- Plugs a welding torch's cable into the wire feeder: 350 A, wire and shielding gas pass.
- Datum: the end that enters the feeder. The 19 mm socket takes the first 38 mm, and a round retaining screw (R4) bites in 11.5 mm from the datum.
- From that end a liner nipple screws in: M8 × 1, 8 mm of thread, head Ø10.5 × 3, which may not stand out. Its Ø5.9 shank seals by an O-ring in a 6 mm bore.
- At the other end, the cable's terminal has an M12 × 1 thread 14 mm long with its undercut, a Ø20 flange, and an O-ring that needs a recess Ø13 × 2.
- A gas fitting must enter from the side, outside the socket: M6, 5 mm of thread, 10 mm hexagon, on a flat face.
- A rubber boot grips the cable end.
- 1,500 a year.

The socket sets the outside: Ø19, turned from brass bar, with a round groove of R4 down to Ø12 at 11.5 mm. Ahead of the groove the end drops to Ø17.5 with a chamfer, so it enters easily.

The nipple's thread lies right under that groove and leaves 2 mm of wall, the weakest place. It carries little current, since most enters over the full Ø19 behind the groove. An 11 mm pocket, 3 mm deep, sinks the nipple's head. The 6 mm bore beyond serves as its sealing face and as the gas way round the liner. The Ø7 core hole narrows to this bore by a smooth cone at 30° to the axis, 0.9 mm long. A mere drill point, 59° to the axis, would be too steep for the nipple's O-ring, which stands 0.2 mm proud of the bore all round and could be cut there.

The gas port comes 45 mm from the end. Its milled flat is 13 mm long and starts at 38.5 mm, just clear of the socket.

The cable end is a Ø23 boss, 14 mm long. It gives the terminal's flange a full seat round the M12 × 1 thread and its recess, and the boot something to grip. The whole pin is 66 mm long.

The part in CadQuery (millimetres):

```python
"""Feeder pin, along X: the cable end is at x = 0, and the end that enters the feeder, the brief's datum, at x = 66."""

import cadquery as cq

SEAL_CONE = 0.87  # the cone that leads the nipple's O-ring into its bore, 30 degrees to the axis, is so long for each mm of diameter
M6 = (6, 1)
M8F = (8, 1)
M12F = (12, 1)
GAS_BORE = 6
TERMINAL_THREAD_L = 14
GLAND_D, GLAND_L = 13, 2  # for the O-ring behind the terminal's thread
FEEDER_D, FEEDER_L, FEEDER_BOSS_D, FEEDER_BOSS_L = 19, 66, 23, 14  # the pin fits the feeder's 19 mm power socket
FEEDER_GROOVE_D, FEEDER_GROOVE_X, FEEDER_GROOVE_R, FEEDER_HEAD_D = 12, 54.5, 4, 17.5
PORT_X = 21
PORT_FLAT = 8
PORT_FLAT_L = 13
NIPPLE_THREAD_L = 8
NIPPLE_HEAD_D = 10.5
NIPPLE_HEAD_L = 3
NIPPLE_SEAT = FEEDER_L - NIPPLE_HEAD_L
NIPPLE_POCKET = NIPPLE_HEAD_D + 0.5
NIPPLE_TAPPED, NIPPLE_DRILLED = NIPPLE_SEAT - NIPPLE_THREAD_L - 1.6, NIPPLE_SEAT - NIPPLE_THREAD_L - 3.5


def half_section(*corners):
    """Half of a round piece about X, through corners (x, diameter); a third number is a chamfer."""
    points = [(x, d / 2) for x, d, *_ in corners]
    section = cq.Sketch().polygon(points + points[:1])
    for x, d, size in (corner for corner in corners if len(corner) == 3):
        section.reset().vertices(cq.selectors.NearestToPointSelector((x, d / 2, 0))).chamfer(size)
    return section.reset()


def core_d(thread):
    """The tap drill."""
    return thread[0] - thread[1]


def terminal_socket(mouth, way):
    """The corners of the seat for a cable terminal, from its mouth inward: gland, thread and core hole."""
    gland, tapped, drilled = [mouth + way * depth for depth in (GLAND_L, TERMINAL_THREAD_L + 1.5, TERMINAL_THREAD_L + 3)]
    return [(mouth, GLAND_D + 0.6), (mouth + way * 0.3, GLAND_D), (gland, GLAND_D), (gland, M12F[0], 0.2), (tapped, M12F[0]), (tapped, core_d(M12F)),
            (drilled, core_d(M12F))]


def feeder_blank():
    """Turned and bored, before groove and port."""
    socket, core = terminal_socket(0, 1), core_d(M8F)
    section = half_section(
        (0, FEEDER_BOSS_D, 0.6), (FEEDER_BOSS_L, FEEDER_BOSS_D, 0.4), (FEEDER_BOSS_L, FEEDER_D), (FEEDER_GROOVE_X, FEEDER_D),
        (FEEDER_GROOVE_X, FEEDER_HEAD_D), (FEEDER_L, FEEDER_HEAD_D, 1), (FEEDER_L, NIPPLE_POCKET), (NIPPLE_SEAT, NIPPLE_POCKET),
        (NIPPLE_SEAT, M8F[0], 0.2), (NIPPLE_TAPPED, M8F[0]), (NIPPLE_TAPPED, core), (NIPPLE_DRILLED, core),
        (NIPPLE_DRILLED - SEAL_CONE * (core - GAS_BORE), GAS_BORE), (socket[-1][0], GAS_BORE), *socket[::-1])
    return cq.Workplane("XY").placeSketch(section).revolve(360, (0, 0, 0), (1, 0, 0))


# round groove for the feeder's retaining screw
groove = (
    cq.Workplane("XY")
    .moveTo(FEEDER_GROOVE_X, FEEDER_GROOVE_D / 2 + FEEDER_GROOVE_R)
    .circle(FEEDER_GROOVE_R)
    .revolve(360, (0, 0, 0), (1, 0, 0))
)

port = cq.Workplane("XZ", origin=(PORT_X, -PORT_FLAT, 0))

pin = (
    feeder_blank()
    .cut(groove)
    .cut(port.rect(PORT_FLAT_L, FEEDER_D).extrude(3))
    .cut(port.circle(M6[0] / 2).extrude(-(PORT_FLAT - 1)))
    .cut(port.circle(core_d(M6) / 2).extrude(-PORT_FLAT))
)

result = pin
```
